- Foot rocker that lowers and frees the brush of a vacuum nozzle. Two per nozzle, so 600,000 a year.
- Datum: its pin, Ø4 × 28 mm, which turns in a plinth 21.4 mm wide. Nothing else keeps the pin from creeping out.
- Swing 32°. The tread being pressed should end level. Its underside then lands on a flat of the plinth, 6.5 mm below the pin's axis.
- Legs go down through slots 3.4 mm wide, 12.6 mm either side of the middle, and slide on a steel track. It lies 29.6 mm below the pin at the start. At the end, with the legs upright, they must reach 34.5 mm.
- A 4 mm square steel shaft links both rockers, 7.2 mm behind and 31.2 mm below the pin in that end position. It is fitted last, from below, and passes up to 1.3 Nm without slack.
- A shoe may stamp with 150 N. Dust gets in.

The legs slide on steel under load, so the rocker is acetal, which runs on it with low friction and springs back well at the snap. It is moulded as a hollow cap, 28 mm wide, with a 2 mm top. Its side walls, 2.8 mm thick at the top, carry on downward as the two legs, which saves any joint between them. Draft thins the legs to 2.4 mm at their tips. Each ends in a nose of 2.5 mm radius, centred 32 mm from the pin.

The two treads reach 42 mm each way and slope 32° to each other, so whichever is down lies level. Four small ribs on each give grip.

The pin's hole is 3.92 mm, a press fit. The shaft's seat is 3.94 mm wide and grips the 4 mm square between solid jaws, so there is no slack. The shaft snaps in past a 0.3 mm barb, and a round relief at the rear jaw's root eases the strain. Two side slides form legs, hole and seat.

The model, in OpenSCAD:

```openscad
/* Pedal at mid swing, drawn upside down: the pin's axis is x through the origin, +y points to the rear and +z down to the floor. */

$fn = 96;
eps = 0.01;

wall = 2.0;
draft = 0.6;
swing = 32;
lobe_l = 32;
nose_r = 2.5;
pedal_w = 28;
lobe_t = 2.8;
pad_r = 42;
tread_z = 4.5;
pin_d = 4;
shaft_a = 4;
shaft_place = [7.2, 31.2];
shaft_barb = 0.3;
shaft_grip = 0.06;
jaw_t = 5.5;
relief_r = 1.4;
sides = [1, -1];
inside = pedal_w / 2 - lobe_t;

// The points that round corner b, between a and c, to radius r.
function rounded(a, b, c, r) =
    let (
        u = (a - b) / norm(a - b),
        v = (c - b) / norm(c - b),
        half = acos(u * v) / 2,
        centre = b + (u + v) / norm(u + v) * r / sin(half),
        start = b + u * r / tan(half) - centre,
        from = atan2(start[1], start[0]),
        sweep = (cross(u, v) < 0 ? 1 : -1) * (180 - 2 * half),
        steps = $fn / 4
    )
    [for (i = [0:steps]) centre + r * [cos(from + sweep * i / steps), sin(from + sweep * i / steps)]];

// A side view's closed outline through corners [y, z] or [y, z, radius], ready to extrude.
module outline(points) {
    n = len(points);
    corners = [for (p = points) [p[0], p[1]]];
    polygon([
        for (i = [0:n - 1])
            each is_undef(points[i][2])
                ? [corners[i]]
                : rounded(corners[(i + n - 1) % n], corners[i], corners[(i + 1) % n], points[i][2])
    ]);
}

// Extrudes a side view (y, z) along x, centred.
module across(width) {
    rotate([90, 0, 90])
        linear_extrude(width, center = true)
            children();
}

// A point [y, z] turned about the origin, from +y toward +z.
function turned(point, angle) =
    let (c = cos(angle), s = sin(angle))
    [point[0] * c - point[1] * s, point[0] * s + point[1] * c];

// The pedal's cap from the side at mid swing. Each tread lies level when it is down.
module pedal_side(hem = 12) {
    tip = turned([pad_r, tread_z], -swing / 2);
    half = [
        concat(turned([pad_r / 2, tread_z], -swing / 2), 16),
        concat(tip, 2.5),
        tip + [(hem - 4.6) / 25, hem - 4.6]
    ];
    outline([
        [0, hem],
        for (i = [len(half) - 1:-1:0]) [-half[i][0], half[i][1], half[i][2]],
        [0, -7.2, 14],
        each half
    ]);
}

// The seat that grips the shaft between solid jaws. The shaft snaps in under a barb; a round relief eases the rear jaw's root.
module shaft_seat() {
    a = shaft_a / 2;
    w = (shaft_a - shaft_grip) / 2;
    ledge = w - 2 * relief_r - 0.1;
    root = -a - relief_r - 0.1;
    rotate(-swing / 2)
        translate(shaft_place)
            outline([
                [-w, -a], [ledge, -a], [ledge, root, relief_r], [w, root, relief_r], [w, a],
                [a - shaft_barb, a], [a - shaft_barb, a + 0.1], [a + 0.1, a + 1], [-a - 0.6, a + 1], [-w, a + 0.1]
            ]);
}

// brush down
module lobe() {
    y = shaft_place[0];
    z = shaft_place[1];
    jaw_y = y + shaft_a / 2 + jaw_t;
    rotate(-swing / 2) {
        outline([
            [-7, 6], [-nose_r + 0.03, lobe_l + 0.4], [0, z + 2.4], [y + 1, z + 2.4],
            [y + 1, z + 2.8], [jaw_y, z + 2.8, 1], [jaw_y + 8.4, 8]
        ]);
        translate([0, lobe_l])
            circle(nose_r);
    }
}

// grip ribs
module ribs() {
    rib_places = [for (r = [pad_r - 16:4:pad_r - 4]) turned([r, tread_z + 0.5], -swing / 2)];
    across(pedal_w - 4)
        for (s = sides, p = rib_places)
            translate([s * p[0], p[1]])
                circle(1.2);
}

module cavity() {
    bottom = -8;
    height = 58;
    top_x = inside + height * tan(draft);
    intersection() {
        across(pedal_w)
            offset(delta = -wall)
                pedal_side(50);
        rotate([90, 0, 0])
            linear_extrude(100, center = true)
                polygon([
                    [-inside, bottom], [inside, bottom],
                    [top_x, bottom + height], [-top_x, bottom + height]
                ]);
    }
}

module pin_hole() {
    circle(d = pin_d - 0.08);
}

difference() {
    union() {
        across(pedal_w) {
            pedal_side();
            lobe();
        }
        ribs();
    }
    cavity();
    across(pedal_w + 2 * eps) {
        pin_hole();
        shaft_seat();
    }
}
```
